Between a mower's blade motor and its blade sits a part that centres the blade and drives it at 3500 rpm. Heights are from the blade's underside. The blade is 2 mm thick, with a 16.1 mm centre hole and two 5.5 mm holes 18 mm either side. The motor's 10 mm shaft has two flats 8 mm apart, ends at 5 mm and is tapped M5. A plastic slinger sits from 9 mm up, with a 17.9 mm bore to be pressed on and two ribs 22.3 mm apart that hang beside the part; the motor's mounting begins at 20 mm. The motor gives 0.75 N m at most, but a strike that stops the blade within 7° stops the rotor's 3 J through this part, with 25 N m. The owner changes the blade from below, in wet grass. Yearly number: 20,000.

The strike sets the material. At 25 N m the shaft's flats push on half of each socket flat, 3 x 12 mm, with 25 / 0.004 = 6250 N, a mean of 174 MPa. That rules out plastic, and pressed powder steel gives the two-flat socket without broaching.

A 16 mm spigot, as deep as the blade is thick, centres the blade, so the screws only clamp and drive. The flange is 22 mm wide, 50 long and 7 thick. Its two cored holes are tapped M5 right through, so the blade comes off from below with two screws.

An 18 mm boss rises to 17 mm. It gives the shaft its 12 mm of socket and the slinger its press seat, and stays 3 mm below the motor's mounting. Under the shaft's end 5 mm of steel with a 5.5 mm hole take the screw that holds everything up. A zinc flake coat keeps off rust.

The part in build123d (millimetres):

```python
"""Blade carrier. Steel from shaft to blade: it sits on two flats, centres the blade on a spigot, and is tapped M5 for the blade's screws. z is the height above the floor; the blade's underside lies at BLADE_Z, 75."""

import math
from build123d import *

GROUND = 15
BLADE_Z = GROUND + 60
BLADE_T = 2
BLADE_SCREW = 18
CARRIER, CARRIER_BOSS, SPIGOT_D = (11, 25, 7), (18, 15), 16  # half width, half length and thickness of the blade carrier's flange; its boss across and high
BLADE_SHAFT_Z, BLADE_SHAFT_FLATS = BLADE_Z + BLADE_T + 3, 8
BLADE_MOTOR = (63, 95, 10)


def lean(height, draft=1.0):
    return abs(height) * math.tan(math.radians(draft))


def cone(at, z0, z1, d0, d1=None):
    """Round about z, d0 across at z0 and d1 at z1."""
    d1 = d0 if d1 is None else d1
    (low, r0), (high, r1) = sorted([(z0, d0 / 2), (z1, d1 / 2)])
    base = Plane((at[0], at[1], low))
    return Solid.make_cylinder(r0, high - low, base) if abs(r0 - r1) < 1e-6 else Solid.make_cone(r0, r1, high - low, base)


def turned(profile):
    """A profile of (radius, z) revolved about z."""
    return Solid.revolve(Face(Wire.make_polygon([(r, 0, z) for r, z in profile])), 360, Axis.Z)


def outline(corners, z=0, grow=0.0):
    """A closed wire through corners (x, y) or (x, y, radius), grown outward."""
    points = [Vector(c[0], c[1], z) for c in corners]
    turn = math.copysign(1, sum(a.X * b.Y - a.Y * b.X for a, b in zip(points, points[1:] + points[:1])))
    ends = []
    for k, (p, corner) in enumerate(zip(points, corners)):
        a, b = (p - points[k - 1]).normalized(), (points[(k + 1) % len(points)] - p).normalized()
        p += Vector(a.Y + b.Y, -a.X - b.X) * (turn * grow / (1 + a.dot(b)))
        r = corner[2] + grow * math.copysign(1, turn * a.cross(b).Z) if len(corner) > 2 and corner[2] else 0
        half = math.radians(a.get_angle(b)) / 2
        ends.append((p - a * r * math.tan(half), p + (b - a).normalized() * r * (1 / math.cos(half) - 1), p + b * r * math.tan(half)) if r > 0 else (p,))
    edges = []
    for here, after in zip(ends, ends[1:] + ends[:1]):
        edges += [Edge.make_three_point_arc(*here)] if len(here) > 1 else []
        edges.append(Edge.make_line(here[-1], after[0]))
    return Wire(edges)


def box(x0, x1, y0, y1, r=0):
    return [(x0, y0, r), (x1, y0, r), (x1, y1, r), (x0, y1, r)]


def block(corners, tip, root, draft=1.0, grow=0.0):
    """An outline extruded along z; it has its size at the tip and grows toward the root."""
    if not draft:
        return Solid.extrude(Face(outline(corners, tip, grow)), (0, 0, root - tip))
    return Solid.make_loft([outline(corners, tip, grow), outline(corners, root, grow + lean(root - tip, draft))], ruled=True)


def oval(half_w, half_h, at=(0, 0)):
    return box(at[0] - half_w, at[0] + half_w, at[1] - half_h, at[1] + half_h, half_w - 0.5)


def two_flats(d, flats, z0, z1):
    return cone((0, 0), z0, z1, d) & block(box(-flats / 2, flats / 2, -d, d), z0, z1, 0)


def carrier_outline():
    return oval(*CARRIER[:2])


def carrier_socket(z0, z1):
    return two_flats(BLADE_MOTOR[2] + 0.04, BLADE_SHAFT_FLATS + 0.04, z0, z1)


screw_holes = 5

low, (boss_d, high) = BLADE_Z + BLADE_T, CARRIER_BOSS
with BuildPart() as carrier:
    add(block(carrier_outline(), low, low + CARRIER[2], 0))
    add(turned([(0, BLADE_Z), (SPIGOT_D / 2 - 0.4, BLADE_Z), (SPIGOT_D / 2, BLADE_Z + 0.4), (SPIGOT_D / 2, low + 1), (boss_d / 2, low + 1), (boss_d / 2, low + high - 0.4), (boss_d / 2 - 0.4, low + high), (0, low + high)]))
    add([carrier_socket(BLADE_SHAFT_Z, low + high), cone((0, 0), BLADE_Z, BLADE_SHAFT_Z, 5.5)] + [cone((0, s * BLADE_SCREW), low, low + CARRIER[2], screw_holes) for s in (-1, 1)], mode=Mode.SUBTRACT)

result = carrier.part
```
